Two check cartridges lie in line in a valve body, and this piece keeps them apart. Taking the end of the first cartridge as zero, that end is four struts 20 mm wide on a 63 mm outside and 55 mm inside diameter, standing at any angle. The second cartridge begins at 29.5 mm with a flange 68 mm across and 3.5 mm thick. Reverse pressure pushes them together with 4.1 kN, possibly for weeks, in water at up to 75 °C. The main flow passes through the middle, and water must also get out sideways to a relief valve with a 22 mm bore. Fitting and removal are by hand through a 76 × 74 mm opening above, whose cover lies 46 mm above the axis. The yearly need is 5,000.

It is a sleeve 29.1 mm long, which leaves 0.4 mm of play so that it drops in freely. I mould it in PPS-GF40, drawn along its axis.

Eight slots up to 10 mm wide open the wall at the second cartridge's end. They give about 1,000 mm², against 380 mm² in the relief's bore. The legs between them total about 377 mm², so 4.1 kN makes 11 MPa. The first 15 mm stays a closed ring, which spreads the load of four struts into eight legs whatever their angle.

It has to enter from above, so nothing may wrap right round its neighbours. A half-round saddle sits over the struts, and two ribs 40 mm apart reach 3 mm over the second cartridge's flange. The ribs rise to 45.5 mm, just under the cover, and serve as the handle.

The part in CadQuery (millimetres):

```python
"""Retainer. A sleeve from the first cage to the second seat, whose slots lay the zone open to the relief valve.
A saddle on the cage's struts and two ribs on the seat centre it; the ribs are a handle, and stand under the cover.
Z runs along the pipe from the sleeve's end at the first cage; Y is up, towards the cover."""

import cadquery as cq

TOP_Z = 46
CHECK_X = (54, -39)
MODULE_L = 56
SKIN = 3
DECK_R = 27.5
NOSE = 7.5
PRY_D = 68
STRUT_T = 4
RIB_SPAN = 40
RIB_OVER = 3
END_PLAY = 0.2
SLOTS, SLOT_W, SLOT_Z = 8, 10, 15  # in the retainer; they are narrower than the first cage's struts, which may stand at any angle
RETAINER_L = CHECK_X[0] - MODULE_L - CHECK_X[1] - NOSE - 2 * END_PLAY


def spin(profile):
    """Revolves a profile of (radius, height) about the Z axis."""
    return cq.Workplane("XZ").polyline(profile).close().revolve(360, (0, 0, 0), (0, 1, 0))


def to_axis(profile):
    """Closes a profile along the axis."""
    return [(0, profile[0][1]), *profile, (0, profile[-1][1])]


CROWN_R = DECK_R + STRUT_T
RETAINER_EDGE = 1.5

r, edge, end, w = CROWN_R, RETAINER_EDGE, RETAINER_L, SLOT_W / 2


def ribs(height):
    """Both ribs, from the saddle's edge either way along Z, narrowing away from it."""
    return (
        cq.Workplane("XY", origin=(0, 0, edge))
        .rarray(RIB_SPAN, 1, 2, 1)
        .rect(SKIN + 0.3, TOP_Z - 0.5, centered=(True, False))
        .extrude(height, taper=0.6)
    )


saddle = spin(to_axis([(r + SKIN - 0.1, -RIB_OVER), (r + SKIN, edge), (r - 1, edge + SKIN)]))
half = (
    cq.Workplane("YZ")
    .polyline([(0.2, -RIB_OVER - 1), (0, edge), (0.2, end), (-50, end), (-50, -RIB_OVER - 1)])
    .close()
    .extrude(50, both=True)
)
bore = spin(to_axis([
    (r + 0.3, -RIB_OVER), (r + 0.2, 0), (r - 2, 0),
    (r - 2, end), (PRY_D / 2 + 0.1, end), (PRY_D / 2 + 0.2, end + RIB_OVER),
]))
sleeve = spin([(DECK_R - 0.2, 0), (r - 0.1, 0), (r, edge), (r - 0.3, end), (DECK_R + 0.1, end)])

retainer = (
    saddle.cut(half)
    .union(ribs(end + RIB_OVER - edge))
    .union(ribs(-edge - RIB_OVER))
    .cut(bore)
    .union(sleeve)
)

slot = (
    cq.Workplane("YZ")
    .polyline([(-w, end), (0.5 - w, SLOT_Z), (w - 0.5, SLOT_Z), (w, end)])
    .close()
    .extrude(r + 0.5)
    .edges("|X")
    .edges("<Z")
    .fillet(4)
)
for i in range(SLOTS):
    retainer = retainer.cut(slot.rotate((0, 0, 0), (0, 0, 1), (i + 0.5) * 360 / SLOTS))

result = retainer
```
